- Closes the cable box in a robot's base and carries everything that plugs in there.
- Datum: middle of the box's opening, 196 wide and 92 high. Ten M5 threads surround it: at x = ±106, −30 and 43 with y = ±55, and at x = ±106 with y = 0. A 2 mm gasket lies between.
- Two heavy-duty sockets: cut-out 35 × 82, four M4 screws at 32 × 103; their plugs are 57 wide over the levers.
- Two air unions for 12 mm holes, with 15 mm hexagons.
- A battery hatch, 80 × 74, with four M4 screws at 60 × 62; what hangs behind it needs 68 × 50.
- An earth stud, and a bracket inside for the harness clip on two M5 screws 24 apart.
- The plate comes out with the harness when that is changed. IP54; 300 a year.

Everything must come out with the harness, so one plate carries it all: 226 × 124 mm, which laps the opening by 15 to 16 mm for gasket and screws.

It is laser-cut from 5 mm S235 and stays flat. The thickness lets the sockets, hatch and harness bracket screw straight into the plate: M4 gets seven turns and M5 six, so these screws need no loose nuts inside the box. Mild steel also takes the welded earth stud.

The sockets stand side by side, 68 mm apart, which leaves 11 mm between two 57 mm wide plugs. The strip between their cut-outs is 33 mm wide and holds the harness bracket's two threads, so the cable's pull comes in between two of the plate's own screws. The hatch takes the other end, with the air unions in a row below it.

The model, in CadQuery:

```python
"""Connector plate."""

import cadquery as cq

CLEAR = {3: 3.4, 4: 4.5, 5: 5.5, 6: 6.6, 8: 9, 10: 11, 12: 13.5, 16: 17.5}


def grid_of(us, vs):
    return tuple((u, v) for u in us for v in vs)


def about(centre, spots):
    return tuple((centre[0] + u, centre[1] + v) for u, v in spots)


PLATE = 5

PLATE_SCREWS = grid_of((-106, -30, 43, 106), (-55, 55)) + grid_of((-106, 106), (0,))
SOCKET_CUTOUT = (35, 82)
SOCKET_SCREWS = grid_of((-16, 16), (-51.5, 51.5))
CONNECTOR_PLATE = (226, 124)
SOCKETS = grid_of((9, 77), (0,))
AIR_INLETS = grid_of((-54, -82), (-36,))
BOARD_AT = (-61, 12)
HATCH_OPENING = (68, 50)
HATCH_SCREWS = grid_of((-30, 30), (-31, 31))


def pad(at, size, corner):
    """Rounded blocks of the plate's thickness, centred on the given points."""
    return (
        cq.Workplane("XY")
        .pushPoints(at)
        .box(*size, PLATE, centered=(True, True, False))
        .edges("|Z")
        .fillet(corner)
    )


CONNECTOR_PLATE_THREADS = sum((about(at, SOCKET_SCREWS) for at in SOCKETS), about(BOARD_AT, HATCH_SCREWS))  # M4
HARNESS_BRACKET_AT = (43, 0)
HARNESS_BRACKET_SCREWS = grid_of((-18, 6), (0,))
HARNESS_BRACKET_THREADS = about(HARNESS_BRACKET_AT, [(v, -u) for u, v in HARNESS_BRACKET_SCREWS])  # M5


result = (
    pad([(0, 0)], CONNECTOR_PLATE, 6)
    .cut(pad(SOCKETS, SOCKET_CUTOUT, 2))
    .cut(pad([BOARD_AT], HATCH_OPENING, 2))
    .faces(">Z")
    .workplane(origin=(0, 0, PLATE))
    .pushPoints(PLATE_SCREWS)
    .hole(CLEAR[5])
    .pushPoints(AIR_INLETS)
    .hole(12.3)
    .pushPoints(CONNECTOR_PLATE_THREADS)
    .hole(4)
    .pushPoints(HARNESS_BRACKET_THREADS)
    .hole(5)
)
```
